- Joins a toy dog's head to its chest; the head does not turn. Datum: middle of the foot, x forward, z up.
- Chest: the foot stands in a pocket 23.3 mm wide, on the 1.4 mm tongue of a trim piece that it must clamp. Four 2.2 mm tapping screws come from below at (±2.7, ±6.9) and reach z 8.6.
- Head: two halves close round the neck from front and back. Their opening is an oval of 13.5 × 23.5 mm; above it is a socket from z 7.1 to 9.9, with room for 26 × 27 mm.
- A cable plug of 3.2 × 8 mm has to pass up through the middle.
- Loads: 90 N forward at z 40, or 90 N sideways at z 55.
- 100,000 a year, indoors.

The head halves close round it, so the neck can be one plain piece: an oval post with a flange on top. The oval keeps the head from turning without any key.

The post is 13 × 23 mm at its foot and 9.8 mm high. The flange is 2.6 mm thick and stands out 1.7 mm all round, with 0.1 mm play above and below in the socket.

The forward pull is the worse one: 90 × 40 = 3.6 N m on the short side of the oval. With the hollow taken out, the section modulus is about 285 mm³, so the ABS sees 13 MPa. The two rear screws take about 170 N each. I therefore let the pilot holes run through the whole height, which gives each screw 8.6 mm of thread.

The middle is cored to 9 × 9.2 mm, which leaves 2 mm of wall in front and behind. A 1.6 mm floor remains, with a slot of 4.6 × 8.8 mm for the plug.

The part in CadQuery (millimetres):

```python
"""Neck. An oval post on the chest, held by four screws, whose pilot holes run through its whole height; the two halves of the head close under its flange. The middle of its foot lies at z = 31.4."""

import math
import cadquery as cq

DRAFT = 0.8
PIN_DRAFT = 0.6
PILOT_R = 0.9
INSET_T = 1.4
NECK_A = 6.5
NECK_B = 11.5
NECK_SEAT = 30
NECK_SCREWS = [(x * 2.7, y * 6.9) for x in (-1, 1) for y in (-1, 1)]  # from the middle of the neck
NECK_SLOT = (4.6, 8.8, 1)  # the head loom's plug passes through it
NECK_FLANGE_Z, NECK_FLANGE_T, NECK_FLANGE_W = 38.6, 2.6, 1.8


def polar(r, angle, start=(0, 0)):
    return start[0] + r * math.cos(math.radians(angle)), start[1] + r * math.sin(math.radians(angle))


def oval(a, b, z0, z1, draft=0.0):
    """An oval post along z, with half axes a and b at z0, that widens toward z1 by its draft."""
    grow = (z1 - z0) * math.tan(math.radians(draft))
    directions = [polar(1, 22.5 * k + 45) for k in range(16)]
    knots = [float(k) for k in range(17)]
    return (
        cq.Workplane("XY", origin=(0, 0, z0))
        .spline([(a * c, b * s) for c, s in directions], periodic=True, parameters=knots, makeWire=True)
        .workplane(offset=z1 - z0)
        .spline([((a + grow) * c, (b + grow) * s) for c, s in directions], periodic=True, parameters=knots, makeWire=True)
        .loft(ruled=True)
    )


def pad(length, width, corner, z0, z1, draft=DRAFT):
    """A rounded block of these sizes at z0, that widens toward z1 by its draft."""
    outline = cq.Sketch().rect(length, width).vertices().fillet(corner)
    return cq.Workplane("XY", origin=(0, 0, z0)).placeSketch(outline).extrude(z1 - z0, taper=-draft)


def pilot(at, z0, z1, r=PILOT_R):
    """The tapering hole for a thread-forming screw, with its lead-in at z0."""
    end = r - (z1 - z0) * math.tan(math.radians(PIN_DRAFT))
    return (
        cq.Workplane("XZ")
        .polyline([(0, z0 - 0.05), (r + 0.3, z0 - 0.05), (r, z0 + 0.35), (end, z1), (0, z1)])
        .close()
        .revolve(360, (0, 0, 0), (0, 1, 0))
        .translate((at[0], at[1], 0))
    )


foot, top = NECK_SEAT + INSET_T, NECK_FLANGE_Z + NECK_FLANGE_T
neck = (
    oval(NECK_A, NECK_B, foot, top, draft=DRAFT)
    .union(oval(NECK_A + NECK_FLANGE_W, NECK_B + NECK_FLANGE_W, NECK_FLANGE_Z, top, draft=DRAFT))
    .cut(pad(2 * (NECK_A - 2), NECK_SLOT[1] + 0.4, 1.5, foot + 1.6, top + 1))
)
for at in NECK_SCREWS:
    neck = neck.cut(pilot(at, foot, top))
neck = neck.cut(pad(*NECK_SLOT, foot - 1, foot + 3))

result = neck
```
